A 7.5 kg battery pack is pushed under a steel strap whose foam pad then presses it down. Bare foam would drag and tear. A lining has to let pack and strap slide past each other.

- Pack: plastic case, 150 mm wide, top edges rounded to 4 mm.
- Foam pad under the strap: 28 mm along the slide, 140 across, 6 thick when free.
- From strap to pack top: 5.5 mm. With the pack in place the foam should be squeezed by a third.
- The pack's edge must find its own way under, without a tool.
- Sliding happens only at battery changes.
- Two for each robot, 400 a year.

The gap settles the thickness. Foam squeezed by a third is 4 mm high, which leaves 1.5 mm for the lining. I use ABS sheet: it is smooth against a plastic case and bends easily when hot.

The strip is 140 mm wide like the pad. It runs 4 mm past the foam and turns up into a lip 11 mm long at 25 degrees. Before the pack comes, the free foam lets the strip hang 2 mm too low. The lip's end rises about 4.7 mm, so it still stands 2.7 mm above the pack's top and catches the rounded edge.

Laser cutting and one hot bend with a 3 mm inner radius need no tool of their own.

The part in CadQuery (millimetres):

```python
"""Glide strip."""

import math
import cadquery as cq


def polar(r, angle):
    return r * math.cos(math.radians(angle)), r * math.sin(math.radians(angle))


PAD = (28, 140, 6)
GLIDE_T, GLIDE_LIP = 1.5, (4, 11, 25)  # its lip leads the pack in: distance from the foam, length, slope

(ahead, length, slope), m = GLIDE_LIP, GLIDE_T / 2
knee = cq.Vector(-PAD[0] / 2 - ahead, m)
tip = knee + cq.Vector(*polar(length, 180 - slope))
across = cq.Vector(*polar(m, 90 - slope))  # from the middle line to the lip's upper face
miter = cq.Vector(m * math.tan(math.radians(slope / 2)), m)
inner, outer = knee + miter, knee - miter

section = [
    (PAD[0] / 2, 0),
    (PAD[0] / 2, GLIDE_T),
    (inner.x, inner.y),
    ((tip + across).x, (tip + across).y),
    ((tip - across).x, (tip - across).y),
    (outer.x, outer.y),
]

result = (
    cq.Workplane("XZ")
    .polyline(section)
    .close()
    .extrude(PAD[1] / 2, both=True)
    .edges(cq.selectors.NearestToPointSelector((inner.x, 0, inner.y)))
    .fillet(2 * GLIDE_T)
    .edges(cq.selectors.NearestToPointSelector((outer.x, 0, outer.y)))
    .fillet(3 * GLIDE_T)
)
```
